This plate closes a servo motor's housing, guides the rear bearing and carries encoder, cover and earth terminal. Its datum is the housing's end face, with a 50.85 mm bore, four M4 threads on 47.6 × 32.8 mm and a 2.5 mm dowel, seen from behind 16.4 mm right of the shaft's axis and 23.8 mm above it, standing out 3 mm. The bearing, 22 × 7 mm, lies from 2.9 mm before the datum to 4.1 mm behind it and must slide under 32 N; a wave washer behind it needs 1.6 mm at 40 N. The cover, 50.4 mm square inside, lands at 6.4 mm, with M4 screws on a 47.14 mm square. Encoder feet land at 7.9 mm, with two M3 screws on a 40 mm circle, 130° and 310° anticlockwise from the right; their slots let the encoder turn only 5.4° each way to meet the rotor's poles. A socket of 6.8 × 15.6 mm, 19 mm right of the axis, reaches 3.5 mm; its plug's latch reaches 9.3 mm above the axis. Build 1,200 a year, for dry air.

The bearing has to line up with the housing's bore, so spigot and pocket are turned in one chucking. The material is 6061-T6, left bare so that the earth terminal meets metal.

The spigot is 50.81 mm across and 3.4 mm long. The 22.01 mm pocket ends 5.7 mm behind the datum, which gives the washer its 1.6 mm. Behind it a floor of 2.2 mm remains, with a 14 mm bore for the shaft.

On the rear face a round pad, 50.2 mm across and 1.5 mm high, centres the cover and carries the encoder. Pad, plate and spigot add up to 11.3 mm, enough for blind threads: M3 for the encoder and M4 for the earth screw.

A milled window of 8.4 × 21.2 mm clears the socket and the plug's latch. The heads of the housing's screws are sunk 4.2 mm, clear of the cover, with 2.2 mm left under them.

The model, in build123d:

```python
"""Rear plate. z = 0 is the face that lies on the housing, and z grows toward the rear.
Names that end in _AT are distances behind the motor's front mounting face, which lies at z = -PLATE_AT."""

import math
from build123d import *

FRAME = 57.2
CORNER_R = 3.5
EDGE = 0.4
HOLE_EDGE = 0.2
SMALL_EDGE = 0.3
LEAD_IN = 0.5
FLANGE_T = 8.6
HOUSING_L = 64
PLATE_T = 6.4
PLATE_AT = FLANGE_T + HOUSING_L
MOUNT_PITCH = 47.14
TIE_X, TIE_Y = 47.6, 32.8  # pitches of the screws that hold the end plates
M4, M4_CLEAR, M4_SEAT_D, M4_SEAT_H = 4, 4.5, 7.5, 4.2
M3 = 3
M3_THREAD = 7
M3_DRILLED = 9
EARTH_THREAD = 8
EARTH_DRILLED = 9.5
TAP_DRILL = {3: 2.5, 4: 3.3}
DOWEL_L = 8
DOWEL_SUNK = 5
DOWEL_HOLE_D = 2.7
DOWEL_OUT = DOWEL_L - DOWEL_SUNK
DOWEL_ROOM = 1  # under each of its ends
STATOR_SEAT_D = 50.85
SPIGOT_PLAY, SPIGOT_H = 0.04, 3.4
REAR_BEARING = (8, 22, 7, 12.5)  # 608
BEARING_SEAT_D = 22.01  # H7
REAR_BEARING_AT = 69.7
WAVE_ROOM = 1.6
WAVE_AT = REAR_BEARING_AT + REAR_BEARING[2]
HEADER_X = 19
PAD_D, PAD_H, PLATE_BORE = 50.2, 1.5, 14
WINDOW_L, WINDOW_W, WINDOW_R = 21.2, 8.4, 4
ENCODER_PCD, ENCODER_ANGLE, EARTH_R = 40, 130, 20.5
SEAM = 0.2


def polar(radius, degrees):
    return radius * math.cos(math.radians(degrees)), radius * math.sin(math.radians(degrees))


def corners(x_pitch, y_pitch):
    return [(sx * x_pitch / 2, sy * y_pitch / 2) for sx, sy in ((1, 1), (-1, 1), (-1, -1), (1, -1))]


MOUNTS = corners(MOUNT_PITCH, MOUNT_PITCH)
TIES = corners(TIE_X, TIE_Y)
REAR_DOWEL = (TIE_Y / 2, TIE_X / 2)
ENCODER_HOLES = [polar(ENCODER_PCD / 2, ENCODER_ANGLE + turn) for turn in (0, 180)]
EARTH_HOLE = (0, EARTH_R)


def facing_front(z):
    """A plane at z that looks toward the shaft's tip."""
    return Plane((0, 0, z), x_dir=(1, 0, 0), z_dir=(0, 0, -1))


def half_section(*points):
    """The sketch of a turned shape, from (diameter, z) corners."""
    with BuildSketch(Plane.XZ) as sketch:
        with BuildLine():
            Polyline([(d / 2, z) for d, z in points], close=True)
        make_face()
    return sketch.sketch


def spigot(d, root, end, edge):
    """The half section of a round boss with a chamfered end."""
    return half_section((0, root), (d, root), (d, end - math.copysign(edge, end - root)), (d - 2 * edge, end), (0, end))


def rims(part, z, radius):
    """The round edges of that radius at height z."""
    return [e for e in part.edges().filter_by(GeomType.CIRCLE) if abs(e.radius - radius) < 1e-4 and abs(e.arc_center.Z - z) < 1e-4]


top, floor = PLATE_T + PAD_H, WAVE_AT + WAVE_ROOM - PLATE_AT
with BuildPart() as plate:
    with BuildSketch():
        RectangleRounded(FRAME, FRAME, CORNER_R)
    extrude(amount=PLATE_T)
    chamfer(plate.faces().sort_by(Axis.Z)[0].edges(), EDGE)
    chamfer(plate.faces().sort_by(Axis.Z)[-1].edges(), SEAM)
    revolve(spigot(STATOR_SEAT_D - SPIGOT_PLAY, 0, -SPIGOT_H, LEAD_IN))
    revolve(spigot(PAD_D, PLATE_T, top, EDGE))  # centres the cover
    revolve(half_section(
        (0, -SPIGOT_H), (BEARING_SEAT_D + 2 * LEAD_IN, -SPIGOT_H), (BEARING_SEAT_D, LEAD_IN - SPIGOT_H), (BEARING_SEAT_D, floor),
        (PLATE_BORE, floor), (PLATE_BORE, top), (0, top)), mode=Mode.SUBTRACT)  # bearing pocket
    with BuildSketch(), Locations((HEADER_X, 0)):  # window for the phase plug
        RectangleRounded(WINDOW_W, WINDOW_L, WINDOW_R)
    extrude(amount=top, both=True, mode=Mode.SUBTRACT)
    chamfer(plate.faces().sort_by(Axis.Z)[0].inner_wires().sort_by(Axis.X)[-1].edges(), SMALL_EDGE)
    with Locations(facing_front(0)), Locations(MOUNTS):
        CounterSinkHole(M4 / 2, M4 / 2 + HOLE_EDGE, counter_sink_angle=90)
    with Locations((0, 0, PLATE_T)), Locations(TIES):
        CounterBoreHole(M4_CLEAR / 2, M4_SEAT_D / 2, M4_SEAT_H)
    with Locations((0, 0, top)), Locations(ENCODER_HOLES):
        CounterBoreHole(TAP_DRILL[M3] / 2, M3 / 2, M3_THREAD, M3_DRILLED)
    with Locations((*EARTH_HOLE, top)):
        CounterBoreHole(TAP_DRILL[M4] / 2, M4 / 2, EARTH_THREAD, EARTH_DRILLED)
    chamfer(rims(plate, top, M3 / 2) + rims(plate, top, M4 / 2), HOLE_EDGE)
    with Locations(Location((*REAR_DOWEL, 0), (180, 0, 0))):
        CounterSinkHole(DOWEL_HOLE_D / 2, DOWEL_HOLE_D / 2 + SMALL_EDGE, DOWEL_OUT + DOWEL_ROOM, 90)

result = plate.part
```
